A drone's two front legs fold 90° inward; one may take its full 4.3 N in a crooked landing. Datum: the motor's axis, u outboard, z up from the ground.

The pivot is a 1.5 mm slotted pin at u 2, z 30.4, which may spring open to 1.7 between its supports. It crosses a slot 5 mm wide. Above it a flat sprung shoe, 6.4 long, 4.5 wide and centred at u 1.2, presses down at z 32.5 with 16 N; it can rise 2 mm, and gives 30 N at 1.6. It must hold the leg at both ends of its swing. Above the pivot, up to z 33.5, the arm stops the open leg's inner face at u 6.

Inside goes a strip antenna, 4.4 x 22 x 0.6, for 2.4 and 5.8 GHz. Its 0.64 mm lead leaves inboard, beside the pivot, near z 27. A separate lid closes the outboard side from z 2.6 up, with its seam at u 8.3. 60,000 a year.

The antenna rules out metal, so the leg is moulded in PA6-GF30. Its blade is 7.6 mm wide at the ground and 10.8 at z 28. A pocket open outboard takes the antenna over a 1.2 mm floor, and the foot below it is solid.

A 3 mm gusset runs inboard to the pivot and leaves room beside it in the slot for the lead, which comes out through a small window. A hub 4.7 mm long nearly fills the slot and keeps the leg from rocking. Its bore is 1.7, for the sprung pin.

The gusset's head is the detent. One corner, rounded to 1 mm, has its centre 2.7 inboard of the pivot and 1.1 above it. With the leg down, 16 N x 2.7 gives 43 N mm outward, against the stop. Folded, the corner has passed over to the other side, and 30 N x 1.1 holds it with 33 N mm. The ground also pushes up outboard of the pivot, so weight keeps the leg open.

CAD program (build123d, mm):

```python
"""Leg."""

import math
from functools import cache
from build123d import *

WALL, DRAFT, SEAM = 1.2, 0.7, 0.1
LEG_PIVOT = (2, 30.4)
LEG_FACE, LEG_SEAM, LEG_TOP = 6, 8.3, 33.3  # out from the motor's axis; height
LEG = [(3.8, 0, 1), (5.4, 28, 6), (4.4, LEG_TOP, 1.5)]
GUSSET_W = 3
LEG_BORES = (1.48, 1.7)
LEG_FOOT, LEG_HUB = 2.6, (3, 4.7)  # the solid foot's height; the hub's diameter and length
LEG_CAM, LEG_CAM_R, LEG_CAM_RELIEF = (2.7, 1.1), 1, 5  # the corner's centre, inboard of the pivot and above it; its flats fall away by so many degrees
LEG_SLOT = 5
ACROSS, SIDE = Plane.XZ, Plane.YZ  # sketches of (x, z) at -y, and of (y, z) at x


def outline(points, z=0, at=Plane.XY):
    """A closed wire through corners (x, y) or (x, y, radius)."""
    spots, corners, edges = [Vector(*p[:2], z) for p in points], [], []
    for k, (spot, point) in enumerate(zip(spots, points)):
        back, on = spots[k - 1] - spot, spots[(k + 1) % len(spots)] - spot
        if len(point) == 2 or not point[2]:
            corners.append([spot])
            continue
        half = math.radians(back.get_angle(on)) / 2
        reach = min(point[2] / math.tan(half), 0.49 * back.length, 0.49 * on.length)
        back, on = back.normalized(), on.normalized()
        corners.append([spot + back * reach, spot + (back + on).normalized() * reach * (1 - math.sin(half)) / math.cos(half), spot + on * reach])
    for corner, following in zip(corners, corners[1:] + corners[:1]):
        edges += [Edge.make_three_point_arc(*corner)] if len(corner) == 3 else []
        edges.append(Edge.make_line(corner[-1], following[0]))
    return at * Wire(edges)


def inset(points, by):
    """The corners of an outline that lies so far inside the given one."""
    spots, moved = [Vector(*p[:2]) for p in points], []
    sense = math.copysign(1, sum(a.cross(b).Z for a, b in zip(spots, spots[1:] + spots[:1])))
    for k, (spot, point) in enumerate(zip(spots, points)):
        a, b = (spot - spots[k - 1]).normalized(), (spots[(k + 1) % len(spots)] - spot).normalized()
        to = spot + Vector(-a.Y - b.Y, a.X + b.X) * (sense * by / (1 + a.dot(b)))
        radius = max(point[2] - by * sense * math.copysign(1, a.cross(b).Z), 0.3) if len(point) > 2 and point[2] else 0
        moved.append((to.X, to.Y, radius))
    return moved


def flipped(points):
    return [(-p[0], *p[1:]) for p in points]


def whole(half):
    """A half outline with its mirror image."""
    return [*half, *flipped([p for p in half[::-1] if p[0]])]


def rect(x0, x1, y0, y1, radius=0):
    return [(x0, y0, radius), (x1, y0, radius), (x1, y1, radius), (x0, y1, radius)]


def stack(*levels, at=Plane.XY, ruled=True):
    """A loft through levels (height, corners)."""
    return Solid.make_loft([outline(points, z, at) for z, points in levels], ruled)


def rise(length, angle=DRAFT):
    return abs(length) * math.tan(math.radians(angle))


def prism(points, root, tip, draft=0, at=Plane.XY):
    """An outline drawn from root to tip, narrowing by its draft."""
    if draft:
        return stack((root, points), (tip, inset(points, rise(tip - root, draft))), at=at)
    return Solid.extrude(Face(outline(points, root, at)), at.z_dir * (tip - root))


def turned(profile, at=Plane.XY):
    """Corners (r, z) turned about the plane's normal."""
    return at * Solid.revolve(Face(outline(profile, at=Plane.XZ)), 360, Axis.Z)


def post(x, y, root, tip, d, draft=DRAFT, at=Plane.XY):
    """A round boss or core pin, d across at its tip."""
    return turned([(0, root), (d / 2 + rise(tip - root, draft), root), (d / 2, tip), (0, tip)], at.moved(Location()).shift_origin(at.from_local_coords((x, y, 0))))


def pin(x, y, z0, z1, d, at=Plane.XY):
    return post(x, y, z0, z1, d, 0, at)


def common(solid, *others):
    """What the solids have in common."""
    for other in others:
        solid = Compound(solid.intersect(other).solids())
    return solid


def cut(*tools):
    add([solid for tool in tools for solid in tool.solids()], mode=Mode.SUBTRACT)


def join(*features):
    add([solid for feature in features for solid in feature.solids()])


ANTENNA_SLOT = (GUSSET_W / 2 + 0.05, LEG_SLOT / 2, 25.6, 29)


def gusset_outline():
    """Its head is the detent's cam."""
    (u, z), (back, up) = LEG_PIVOT, LEG_CAM
    corner = LEG_CAM_R / math.sin(math.radians(45 - LEG_CAM_RELIEF)) / math.sqrt(2)
    nose_u, nose_z, root = u - back - corner, z + up + corner, LEG_FACE + 0.3
    return [(root, 18), (root, nose_z - rise(root - nose_u, LEG_CAM_RELIEF)), (nose_u, nose_z, LEG_CAM_R), (nose_u + rise(4, LEG_CAM_RELIEF), nose_z - 4, 1)]


def leg_back():
    """The outer half of the leg: its foot and its lid."""
    plan = whole(LEG)
    back = stack((LEG_SEAM, plan), (LEG_SEAM + 0.7, inset(plan, 0.05)), (LEG_SEAM + 2, inset(plan, 0.9)), at=SIDE)
    return back.cut(prism([(LEG_SEAM + 1.1, -1), (LEG_SEAM + 1.95, 28, 10), (LEG_SEAM + 0.9, LEG_TOP + 0.5), (14, LEG_TOP + 0.5), (14, -1)], -9, 9, at=ACROSS))


def antenna_room():
    """Above the foot."""
    (tip, _, _), (wide, high, _) = LEG[:2]
    return whole([(tip + (wide - tip) * (LEG_FOOT - WALL) / high, LEG_FOOT - WALL, 1), *LEG[1:]])


@cache
def make_leg():
    plan, (hub, long) = whole(LEG), LEG_HUB
    with BuildPart() as leg:
        add(stack((LEG_FACE, inset(plan, 0.45)), (LEG_FACE + 0.5, inset(plan, 0.05)), (LEG_SEAM, plan), at=SIDE))
        add(leg_back().cut(prism(rect(-9, 9, LEG_FOOT - SEAM, 40), LEG_FACE, 14, at=SIDE)))
        join(common(prism(gusset_outline(), -2, 2, at=ACROSS), prism(rect(-GUSSET_W / 2, GUSSET_W / 2, 0, 40), LEG_FACE + 1, -3, DRAFT, SIDE)), pin(*LEG_PIVOT, -long / 2, long / 2, hub, ACROSS))
        cut(prism(inset(antenna_room(), WALL), LEG_SEAM + 0.1, LEG_FACE + WALL, 1, SIDE), pin(*LEG_PIVOT, -3, 3, LEG_BORES[1], ACROSS), prism(rect(*ANTENNA_SLOT, 0.4), 5, 8, at=SIDE))
    return leg.part


result = make_leg()
```
